- Glides on the glass under a sprung probe that feels for the pane's edge. Past the edge it drops; as the robot backs off, the edge must lift it again.
- Datum: glass surface on the probe's axis, in the working position.
- Probe: acetal rod, 4.2 mm across, its end 2.6 mm above the glass.
- Travel: 3 mm down, 2 mm up. Tread wear and play can lower the robot by a further 1.5 mm.
- Spring load 0.8 N.
- A roller surrounds it, with a bore of 16.4 mm or more. A fixed face lies 6.9 mm above the glass.
- It must not scratch glass, wet or dry.
- 240,000 a year.

What matters is that the returning edge always meets a slope and never a vertical side. A drop of 3 mm and 1.5 mm of wear and play make 4.5 mm, so the cone is 4.6 mm high. With 14.6 mm across its top, the slope is 36°, gentle enough for the edge to push the 0.8 N spring back.

The roller leaves about 0.9 mm round the foot. Total height is 4.8 mm, so with the probe fully up the foot stops 0.1 mm short of the fixed face.

Acetal slides well, spares the glass, and can be welded to the acetal rod. The rod sits in a socket 2.2 mm deep with 0.03 mm of play a side. The tip is a small flat, blended into the cone by a 2 mm radius. The mould parts at the back, so no seam crosses the slope.

The model, in build123d:

```python
"""Probe foot."""

import math
from functools import cache
from build123d import *

FOOT_D, FOOT_RAMP_H, FOOT_H, FOOT_SEAT_Z = 14.6, 4.6, 4.8, 2.6  # the ramp outlasts the drop, the tracks' play and the whole tread
PROBE_D = 4.2
MIDDLE = [(0, 0)]
CUT = Mode.SUBTRACT


def holes(spots, d, z0, z1, draft=0, lead=0):
    """Holes from their mouth at z0 to z1, with a lead-in chamfer."""
    mouth = [(d / 2 + lead, z0), (d / 2, z0 + math.copysign(lead, z1 - z0))] if lead else [(d / 2, z0)]
    with BuildPart() as core:
        turned((0, z0), *mouth, (d / 2 - abs(z1 - z0) * math.tan(math.radians(draft)), z1), (0, z1))
    with Locations(*spots):
        add(core.part, mode=CUT)


def turned(*profile, mode=Mode.ADD):
    """A profile of (radius, z) points revolved about Z."""
    with BuildSketch(Plane.XZ) as sketch:
        Polygon(*profile, align=None)
    return revolve(sketch.sketch, Axis.Z, mode=mode)


@cache
def make_probe_foot():
    """A ramp of 36 degrees: backing off, the edge of the glass lifts the dropped probe again."""
    with BuildPart() as foot:
        turned((0, 0), (1, 0), (FOOT_D / 2, FOOT_RAMP_H), (FOOT_D / 2, FOOT_H), (0, FOOT_H))
        fillet(foot.edges().filter_by(GeomType.CIRCLE).sort_by(Axis.Z)[0], 2)
        holes(MIDDLE, PROBE_D + 0.06, FOOT_H, FOOT_SEAT_Z, lead=0.3)
    return foot.part


result = make_probe_foot()
```
